- Carries one driven rear wheel of a pool robot and turns with it at 27 rpm, in chlorinated water and grit.
- Datum: outer face of the outer bush, positive outboard.
- Two plain plastic bushes of 10 mm bore; the inner bush's inner face is at -21.2 mm.
- Wheel hub and wheel cap fill +0.3 to +19.3 mm. Both have a 10 mm bore with one flat 3.55 mm from the axis.
- The cap has a recess about 20 mm wide outside +19.3 mm, for whatever keeps the wheel on.
- Behind the inner bush there is free room to -30 mm.
- Worst load, with the track jammed: 260 N of track pull at +8.3 mm, and 230 N of gear force at -4.2 mm.
- The axle must not wander endwise by more than 1 mm.
- 60,000 a year.

Pool water rules out plain steel, so the axle is 316 bar, turned to 9.9 mm for 0.1 mm of play in the bushes. It is 45.2 mm long.

The wheel end has one flat, which starts where the hub starts and turns wheel and cap together. That is the weakest loaded section. If both loads bent it the same way, 260 x 8 + 230 x 4.5 = 3.1 N m on 75 mm³ gives 41 MPa, far below the steel's yield. The diameter serves the plastic hub and bushes more than the steel.

The end stands 0.2 mm proud of the cap. A washer under an M5 screw therefore clamps on the axle and leaves the plastic free. The thread is 12 mm deep.

Inside the inner bush, a groove of 8 mm diameter takes a standard clip. The clip stands 0.3 mm from its bush and the hub 0.3 mm from the other. Wheel and cap have 0.2 mm of play under the washer, and the clip adds 0.05 mm in its groove, so the end play is 0.85 mm, within the 1 mm allowed. Turning, tapping, grooving and parting need one chucking; only the flat is milled.

CAD program (FreeCAD, mm):

```python
"""Stub axle. It lies along z, with +z outboard; the brief's datum is at z = 116.7."""

import FreeCAD as App
import Part
from FreeCAD import Vector

HUB_X = (117, 130)
RECESS_X = 136
AXLE_D = 10
AXLE_FLAT = 8.5
AXLE_END = RECESS_X + 0.2  # the washer is clamped on the steel, not on the cap
AXLE_TAP = (5, 12, 16)  # thread, its length, depth of the tap hole
JOURNAL_PLAY = 0.1  # comes off the shaft
STUB_X = 91  # inner end of a stub axle
CLIP = (8, 1, 16)  # DIN 6799 8: groove, thickness, outside
CLIP_X = 94.2


def slab(x, y, z):
    """A box between two values on each axis."""
    return Part.makeBox(x[1] - x[0], y[1] - y[0], z[1] - z[0], Vector(x[0], y[0], z[0]))


def turned(points):
    """An outline of radius and height, revolved about z."""
    outline = [Vector(r, 0, z) for r, z in points]
    face = Part.Face(Part.makePolygon(outline + outline[:1]))
    return face.revolve(Vector(0, 0, 0), Vector(0, 0, 1), 360)


def axle_end(start):
    """Journal, flat and tapped end of an axle, from start to AXLE_END along z."""
    r, (thread, length, depth) = (AXLE_D - JOURNAL_PLAY) / 2, AXLE_TAP
    core = (thread - 0.8) / 2
    end = turned([
        (0, start),
        (r, start),
        (r, AXLE_END - 0.5),
        (r - 0.5, AXLE_END),
        (thread / 2, AXLE_END),
        (thread / 2, AXLE_END - length),
        (core, AXLE_END - length),
        (core, AXLE_END - depth),
        (0, AXLE_END - depth - core * 0.6),
    ])
    return end.cut(slab((AXLE_FLAT - AXLE_D / 2, 6), (-6, 6), (HUB_X[0], AXLE_END + 1)))


def clip_groove(clip, start):
    groove, thickness, _ = clip
    return ring(groove, 12, thickness + 0.1).translated(Vector(0, 0, start - 0.05))


def ring(bore, outside, thickness):
    return turned([(bore / 2, 0), (outside / 2, 0), (outside / 2, thickness), (bore / 2, thickness)])


axle = axle_end(STUB_X)
axle = axle.makeChamfer(0.5, [e for e in axle.Edges if e.CenterOfMass.z < STUB_X + 0.01])
axle = axle.cut(clip_groove(CLIP, CLIP_X))

result = axle
Part.show(result)
```
